- What it is: the outer skin of one tail segment on a camouflage robot. It shows red, green or blue, plain or banded, by reflected light.
- It rests on two arches 1 mm wide, 47.8 mm apart. The front one has half width 20.8 and crown height 67.8 mm over the floor; the rear one 19.9 and 64.1. Their feet end about 42 and 41 mm over the floor.
- Neighbouring skins end 7.6 mm ahead of the front arch and start 5.6 mm behind the rear one. Both move against this skin.
- Supply: 6 V, through copper bars 44 mm long along the inner lower edges. Only one heater can be on at a time, and a watchdog cuts the supply 0.1 s after the controller stops reporting every patch under 45 °C.
- From a 22 °C room to any colour within 5 s. Visitors touch it; 45 °C at most.
- 2 needed a year.

Five seconds calls for very little mass. The skin is a 75 µm laminate: 36 µm PET, two silver nanowire heaters between varnish on the hollow side, and black and liquid crystal inks outside. The ink turns red at 25.5 °C, green at 28 °C and blue at 36 °C, safe to touch.

The uniform heater has 15.5 ohm and gives 36 / 15.5 = 2.3 W over about 38 cm², some 610 W/m². Warming 127 J/m² K by 14 K then takes about 3 s before losses. The second heater lies in wavy bands for the pattern.

Left on, a heater would bring the skin to about 70 °C: 610 W/m² against losses of some 13 W/m² K is 47 K above the room. Nothing in the skin itself stops it at 45 °C; the controller and the watchdog must.

The heaters are laid on flat film. The skin is therefore a developable surface, with points of equal lean joined by straight lines, so it is laser-cut flat and rolled without stretching. It runs 52 mm, overhanging the arches by 1 to 2 mm while leaving gaps of 6 and 3 mm to its moving neighbours. Its square ends keep those gaps even.

The model, in CadQuery:

```python
"""Tail 1 skin.

x runs from the snout toward the tail and z up from the floor, with the tail straight.
The middles of the two arches lie at x = 229.6 and 277.4.
"""

import math
import cadquery as cq

PATCHES = {
    "Head": ((0, 23.5, 77, 24, 39, 7), (58, 32.5, 82, 29, 41, 8)),
    "Shoulder": ((58.5, 33, 82, 29, 62, 8), (114, 36, 81, 23, 67, 7)),
    "Mid": ((114.5, 40, 81, 37, 44, 7), (172, 48, 80.5, 29, 53, -7)),
    "Hip": ((173, 30, 84, 22, 63, 2), (222, 29.5, 83, 24, 63, 2)),
    "Tail 1": ((228, 21, 68, 21, 42, 0), (280, 20, 64, 19, 41, 0)),
    "Tail 2": ((283, 15, 63, 15, 38, 0), (333, 13, 57, 14, 37, 0)),
    "Tail 3": ((338, 11, 54, 12, 35, 0), (380, 7.5, 46, 8, 33, 0)),
}
HEATER_FILM = (
    ("cover", "clear polyurethane varnish", 4.4),
    ("patterned heater", "silver nanowires 30 nm x 25 um, sprayed from ethanol", 0.1),
    ("insulation", "clear polyurethane varnish", 4.4),
    ("uniform heater", "silver nanowires 30 nm x 25 um, sprayed from ethanol", 0.1),
    ("base", "heat-stabilised PET film", 36),
)
INKS = (("absorber", "black acrylic ink", 15), ("colour", "cholesteric liquid crystal ink: red at 25.5 C, green at 28, blue at 36", 15))
FILM = round(sum(um for *_, um in HEATER_FILM + INKS)) / 1000


def sin(degrees):
    return math.sin(math.radians(degrees))


def cos(degrees):
    return math.cos(math.radians(degrees))


def arch_point(patch, x, angle, inset=0.0):
    """The point of a patch whose face leans by this angle from the crown. Equal angles lie on one straight line, so the patch unrolls."""
    ends = []
    for at, wide, top, rise, *_ in PATCHES[patch]:
        h = math.hypot(wide * sin(angle), rise * cos(angle))
        ends.append(cq.Vector(at, (wide**2 / h - inset) * sin(angle), top - rise + (rise**2 / h - inset) * cos(angle)))
    return ends[0] + (ends[1] - ends[0]) * ((x - ends[0].x) / (ends[1].x - ends[0].x))


def envelope(patch, inset):
    """The solid under a patch, longer and deeper than the patch."""
    arches = []
    for x in (PATCHES[patch][0][0] - 2 - inset, PATCHES[patch][1][0] + 8 + inset):
        points = [arch_point(patch, x, 7.5 * k, inset) for k in range(-12, 13)]
        feet = [cq.Vector(x, p.y, 15 - inset) for p in (points[-1], points[0])]
        arch = cq.Edge.makeSpline(points, parameters=list(range(25)))
        arches.append(cq.Wire.assembleEdges([arch, *cq.Wire.makePolygon([points[-1], *feet, points[0]]).Edges()]))
    return cq.Workplane(obj=cq.Solid.makeLoft(arches, True))


def side_outline(patch):
    """The patch seen from the side: lower front, lower rear, upper rear and upper front corner."""
    (x0, _, top0, _, low0, lean0), (x1, _, top1, _, low1, lean1) = PATCHES[patch]
    corner = lambda x, top, z, lean: (x + (top - z) * sin(lean) / cos(lean), z)
    return [corner(x0, top0, low0, lean0), corner(x1, top1, low1, lean1), corner(x1, top1, top1 + 5, lean1), corner(x0, top0, top0 + 5, lean0)]


patch = "Tail 1"

side = cq.Workplane("XZ").polyline(side_outline(patch)).close().extrude(60, both=True)

result = envelope(patch, 0).cut(envelope(patch, FILM)).intersect(side)
```
